Two oil lines of a gas turbine engine, at up to 4 bar, cross a firewall of 1.5 mm stainless 304 sheet, and no flame may pass round them from the hot side behind it. Each crossing has a 16.2 mm hole, and the two holes are 40 mm apart; in front, a hose arrives with a swivel nut M12 × 1.5, 16 mm across flats, for a 37° cone, and behind, a stainless 316 pipe of 8 mm outside and 6 mm inside ends 14 mm from the wall's rear face and needs 8 mm of grip. The hose is taken off for service while the wall stays in place, and 48 crossings are needed a year.

A rubber grommet would burn out and leave a gap, so the line itself becomes part of the wall. The union is of 304, like the sheet, and is welded to it all round.

It is turned from 22 mm hexagon bar. A 16 mm collar centres it in the hole, and the full hexagon behind, 6 mm thick, covers the edge by nearly 3 mm for the weld.

In front are the M12 × 1.5 thread and the 37° cone for the hose. Behind, the hexagon is milled down to 17 mm across flats. A spanner there holds against the hose nut, so that tightening doesn't twist the thin wall. With two crossings only 40 mm apart, the smaller hexagon also leaves more room for that spanner.

The pipe enters a socket 8.1 mm wide and 8 mm deep, with at least 4.4 mm of metal round it to take the pressure. From there a 5 mm bore runs forward, which leaves 2.3 mm of wall at the thread's relief.

The pipe is welded to the union all round the socket's mouth. It can't be swaged in: the metal round the socket is too thick to crimp on to it, and a tool to widen the pipe's 6 mm bore from within can't pass the 5 mm one. The socket is 0.1 mm wider than the pipe, so that the pipe slips in; a socket of 8 mm would leave it no play.

CAD program (build123d, mm):

```python
"""Bulkhead union. The hose's nut screws on its cone, ahead of the firewall; the pipe is welded into the socket behind."""

from build123d import *

PORT = 12
FLARE_LENGTH = 3
FLARE_DROP = 2.25
AFT = 1


def axial(x, y=0, z=0, way=AFT):
    """A place whose Z points along X, to the rear if way is AFT."""
    return Pos(x, y, z) * Rot(0, 90 * way, 0)


def outline(points, plane=Plane.XY):
    """A polygon; a third number rounds its corner."""
    with BuildSketch(plane) as sketch:
        Polygon(*[p[:2] for p in points], align=None)
        for u, v, radius in (p for p in points if len(p) == 3):
            fillet(sketch.vertices().sort_by_distance((u, v, 0))[0], radius)
    return sketch.sketch


def closed(outside, inside=None):
    """The section between an outside and a bore, or the axis."""
    return [*outside, *reversed(inside or [(outside[0][0], 0), (outside[-1][0], 0)])]


def turn(section, mode=Mode.ADD, z=0):
    """Revolves a section about X, or about a line z above it."""
    revolve(outline(section, Plane.XY.offset(z)), Axis((0, 0, z), (1, 0, 0)), mode=mode)


def ring(x0, x1, r0, r1, mode=Mode.ADD, z=0):
    turn([(x0, r0), (x1, r0), (x1, r1), (x0, r1)], mode, z)


def stepped(start, steps, mode=Mode.ADD):
    """A shaft or bore along X from (diameter, end) steps."""
    section = [(start, 0)]
    for d, end in steps:
        section += [(section[-1][0], d / 2), (end, d / 2)]
    turn([*section, (steps[-1][1], 0)], mode)


def grooves(table):
    """Grooves round a shaft along X, each from its ends and the radius of its floor."""
    for x0, x1, r in table:
        ring(x0, x1, r, r + 3, Mode.SUBTRACT)


def hexagon(flats, z0, z1, place=Location(), mode=Mode.ADD):
    with BuildSketch(Plane(place).offset(z0)) as sketch:
        RegularPolygon(flats / 2, 6, major_radius=False)
    extrude(sketch.sketch, z1 - z0, mode=mode)


def flare_end(d, start, end):
    """The male half of a 37 degree flare union, by the height: the thread, then the cone."""
    return [(start, d / 2), (end - 1, d / 2), (end, d / 2 - 1), (end + FLARE_LENGTH, d / 2 - 1 - FLARE_DROP)]


HOSE_UNION = (PORT, 14, 25)
HOSE_RELIEF = (14, 16.5, 4.85)
UNION_ZERO = 10  # the hose's union is measured forward from here
UNION_NIPPLE = [*((UNION_ZERO - z, r) for z, r in reversed(flare_end(*HOSE_UNION))), (UNION_ZERO - HOSE_UNION[1], 8), (0, 8)]
UNION_RELIEF, UNION_BORES = (UNION_ZERO - HOSE_RELIEF[1], UNION_ZERO - HOSE_RELIEF[0], HOSE_RELIEF[2]), [(5, 14), (8.1, 22)]
UNION_HEXAGONS = [(22, 0, 6), (17, 6, 22)]  # flats, from, to

with BuildPart() as union:
    turn(closed(UNION_NIPPLE))
    grooves([UNION_RELIEF])
    for flats, x0, x1 in UNION_HEXAGONS:
        hexagon(flats, x0, x1, axial(0) * Rot(0, 0, 30))
    stepped(UNION_NIPPLE[0][0], UNION_BORES, Mode.SUBTRACT)

result = union.part
```
